- Carries exhaust gas from a turbo pump's backing valve down to the outlet at the foot of the pump stand.
- Datum: centre of the upper end, which points along +x; z is up.
- Both ends meet KF40 flange necks, 44.5 mm outside and 32 mm bore. The lower end is at (5, -80, -412) and also points along +x.
- Between its ends the line runs behind an upright plate, in the room from x = -28 to -161. The plate has a 60 mm hole for the upper end.
- Two side stubs point along -y, tilted 11° up: 20 mm diameter toward (-116, -29, -147), and 28 mm toward (-116, -42, -216).
- A 14 mm stay, sawn to suit, reaches back from the plate at y = -52, z = -268.
- A heating tape, 25 mm wide, is wound round it at 70 mm pitch and passes between the stubs.
- Vacuum inside; fluorine compounds. 40 a year.

The ends point the same way but are offset both down and sideways. One straight run, leaning 11° from upright, joins them with only two bends. Both are 90° and lie in one plane, so the tube is a flat U and doesn't have to be turned in the bender.

I take 40 x 1.5 mm tube. Its 37 mm bore is wider than the flanges' 32, so the tube isn't the narrow place. Stainless 304 stands the warm exhaust gas and welds tight to flanges, stubs and stay.

The bends have a radius of 60 mm, 1.5 times the diameter, and are made over a mandrel so that the thin wall stays round. Between them 300 mm stay straight, for the stubs, the stay and most of the tape.

The side holes are 20 and 28 mm, 70 mm apart. That leaves 70 - 10 - 14 = 46 mm between their edges, enough for the 25 mm tape.

The model, in FreeCAD:

```python
"""Foreline. The origin is on the face of the upper flange, so the centre of the tube's upper end, the brief's datum, is at (-10, 0, 0); z is up."""

import math

import FreeCAD as App
import Part
from FreeCAD import Vector

PX, NX, PY, DOWN = Vector(1, 0, 0), Vector(-1, 0, 0), Vector(0, 1, 0), Vector(0, 0, -1)

KF = {16: (30, 17.2, 20, 16), 25: (40, 26.2, 28, 24), 40: (55, 41.2, 44.5, 32)}  # outside, recess, neck, bore
KF_NECK = 10
KF25_STUB_L = 46
RING_GAP = 3.9  # a centring ring's web
MANOMETER_STUB_L = 100
FORELINE_X, FORELINE_Y, BACKING_Z, NIPPLE_L, BACKING_VALVE_L = 770, 45, 835, 80, 130
BACKING_PORT = Vector(FORELINE_X, FORELINE_Y, BACKING_Z)
NIPPLE_END = BACKING_PORT + DOWN * (RING_GAP + NIPPLE_L)
BACKING_VALVE_AT = NIPPLE_END + DOWN * RING_GAP  # shuts for roughing, and when power or the backing pump fails
FORELINE_PORT = BACKING_VALVE_AT + DOWN * BACKING_VALVE_L
FORELINE_ELBOW_AT, KF40_ELBOW = FORELINE_PORT + DOWN * RING_GAP, 65
FORELINE_JOINT = FORELINE_ELBOW_AT + Vector(-KF40_ELBOW, 0, -KF40_ELBOW)
FORELINE_AT, FORELINE_BACK_X, FORELINE_END = FORELINE_JOINT + NX * RING_GAP, 575, Vector(775, 114, 136)
OUTLET_JOINT = FORELINE_END - PY * (NIPPLE_L + RING_GAP)
OUTLET_ELBOW_AT = OUTLET_JOINT - Vector(KF40_ELBOW, KF40_ELBOW, 0)
FORELINE_D = 40
FORELINE_WALL = 1.5
FORELINE_BEND = 60
FORELINE_FLANGES = [FORELINE_AT, OUTLET_ELBOW_AT + NX * RING_GAP]
FORELINE_CORNERS = [Vector(FORELINE_BACK_X, at.y, at.z) for at in FORELINE_FLANGES]  # behind the plate
FORELINE_FALL = (FORELINE_CORNERS[1] - FORELINE_CORNERS[0]).normalize()
FORELINE_SIDE = FORELINE_FALL.cross(PX)
TAPE_PITCH = 70
FORELINE_SWITCH_DROP = 150
FORELINE_SWITCH_PORT, FORELINE_ROUGHING_PORT = [
    FORELINE_CORNERS[0] + FORELINE_FALL * (FORELINE_SWITCH_DROP + k * TAPE_PITCH) + FORELINE_SIDE * reach
    for k, reach in enumerate((16 + MANOMETER_STUB_L, 12 + KF25_STUB_L))
]


def course_wire(points, bend):
    """A line through the points, its square corners rounded to the radius bend."""
    edges = []
    start = points[0]
    for before, corner, after in zip(points, points[1:], points[2:]):
        back = (before - corner).normalize()
        on = (after - corner).normalize()
        arc_start, arc_end = corner + back * bend, corner + on * bend
        arc_middle = corner + (back + on) * (bend * (1 - math.sqrt(0.5)))
        edges.append(Part.makeLine(start, arc_start))
        edges.append(Part.Arc(arc_start, arc_middle, arc_end).toShape())
        start = arc_end
    edges.append(Part.makeLine(start, points[-1]))
    return Part.Wire(edges)


def pipe(points, d, bore, bend):
    path = course_wire(points, bend)
    outside, inside = [
        path.makePipeShell([Part.Wire([Part.Circle(points[0], points[1] - points[0], size / 2).toShape()])], True, False)
        for size in (d, bore)
    ]
    return outside.cut(inside)


def bore_at(port, d, z0, z1):
    """A cutter along the port's axis, from z0 to z1 of the port."""
    return Part.makeCylinder(d / 2, z1 - z0, port - FORELINE_AT + FORELINE_SIDE * z0, FORELINE_SIDE)


def foreline_course():
    top, foot = [at - PX * KF_NECK for at in FORELINE_FLANGES]
    return [spot - FORELINE_AT for spot in (top, *FORELINE_CORNERS, foot)]


foreline = pipe(foreline_course(), FORELINE_D, FORELINE_D - 2 * FORELINE_WALL, FORELINE_BEND)
foreline = foreline.cut(bore_at(FORELINE_SWITCH_PORT, KF[16][2], -MANOMETER_STUB_L - 5, 0))
foreline = foreline.cut(bore_at(FORELINE_ROUGHING_PORT, KF[25][2], -KF25_STUB_L - 5, 0))

result = foreline
Part.show(result)
```
